An operator turns a vacuum ball valve with this lever and reads its position from it. Origin at the valve's centre, pipe along Y, stem up Z.

- Stem: 12 mm, flats 8 mm apart facing ±X, ledges at z = 40.5. A nut and washer clamp the lever.
- Stop lugs on the neck, about z = 30 to 35 near their ends, reach 17.5 mm from the stem's axis. Their faces are at x = 3.75 on the −Y side (open) and y = 3.75 on the −X side (shut).
- A gland nut reaches z = 39.5.
- Line flanges, 35 mm in radius, start at y = 46. Gloved fingers need 20 mm above them.
- A soft grip 1.3 mm thick will cover the arm.
- Limits with grip: z = 75, and 150 mm from the stem.
- Torque against a stop: 16 N·m.
- 3,000 a year, in damp air.

One strip can be handle, pointer and stop, so I laser cut it from 3 mm 304, 1/8 hard, and bend it. Nothing is welded, and damp air needs no coating.

The strip is 20 mm wide. From the stem it runs level, climbs 22.5 mm at 45°, then runs out to 126 mm. With the grip on, that leaves 26.7 mm above the flange rim. A straight strip would leave about 4 mm.

Behind the stem it bends down into a tab 7.5 mm wide, 16 mm from the axis, which meets a lug at each end of the 90° travel. The stop force is 16 N·m / 16 mm = 1,000 N. In the tab that gives 1,000 N × 5 mm / 28 mm³ = 179 MPa. The force also twists the heel, so the strip keeps its full width up to the bend and narrows only within it. The twist is 1,000 N × 9.5 mm = 9,500 N·mm, which in the 20 × 3 mm section gives 9,500 N·mm / 54 mm³ = 176 MPa of shear. Direct shear adds 1.5 × 1,000 N / 60 mm² = 25 MPa, which makes 201 MPa. Annealed 304 yields at about 120 MPa in shear, so in that sheet the heel would take a set at 16 N·m. I therefore use 304 cold-worked to a proof stress of at least 380 MPa (1/8 hard), which bears about 220 MPa in shear, a margin of about 9%. The heel remains the place to test.

The hole has flats 8.2 mm apart. Bends have a 3 mm inside radius. That is one thickness, which 1/8 hard sheet takes across its rolling direction, so the blanks are cut lengthwise along it.

The part in CadQuery (millimetres):

```python
"""Lever, of 304 sheet cold-worked to a proof stress of at least 380 MPa (1/8 hard)."""

from math import radians, tan
import cadquery as cq

PLAY = 0.05
STEM_D = 12
STEM_AF = 8
LEVER_W, LEVER_T, LEVER_Z, BEND_R = 20, 3, 40.5, 3
CRANK_Y, CRANK_ANGLE, CRANK_RISE, REACH, TIP_R = 13, 45, 22.5, 126, 6
TAB_W, TAB_Y, TAB_Z = 7.5, 16, 30


def lever_line():
    """Corners (y, z) of the strip's middle, from the stop tab to the tip."""
    z = LEVER_Z + LEVER_T / 2
    return [(-TAB_Y, TAB_Z), (-TAB_Y, z), (CRANK_Y, z),
            (CRANK_Y + CRANK_RISE / tan(radians(CRANK_ANGLE)), z + CRANK_RISE), (REACH, z + CRANK_RISE)]


def lever_hole():
    # Two flats that drive the stem
    return (
        cq.Sketch()
        .circle(STEM_D / 2 + 2 * PLAY)
        .rect(STEM_AF + 4 * PLAY, LEVER_W, mode="i")
    )


_, (_, z), *arm = lever_line()
radius = BEND_R + LEVER_T / 2
heel = cq.Vector(0, radius - TAB_Y, z - radius)

path = cq.Wire.makePolygon([cq.Vector(0, y, h) for y, h in [(heel.y, z), *arm]]).fillet(radius)
lever = (
    cq.Workplane("XZ", origin=(0, heel.y, z))
    .rect(LEVER_W, LEVER_T)
    .sweep(path)
    .faces(">Y").edges("|Z").fillet(TIP_R)
)

# The heel tapers to the stop tab in the bend, not before it, so the whole width takes the twist
bend = cq.Workplane("XY", origin=heel)
for k in range(7):
    bend = (
        bend.moveTo(0, -radius)
        .rect(TAB_W + (LEVER_W - TAB_W) * k / 6, LEVER_T)
        .transformed(rotate=(-15, 0, 0))
    )
bend = bend.loft()

tab = cq.Workplane("XY", origin=(0, -TAB_Y, TAB_Z)).box(
    TAB_W, LEVER_T, heel.z - TAB_Z, centered=(True, True, False)
)
hole = cq.Workplane("XY").placeSketch(lever_hole()).extrude(LEVER_Z + LEVER_T)

result = lever.union(bend).union(tab).cut(hole)
```
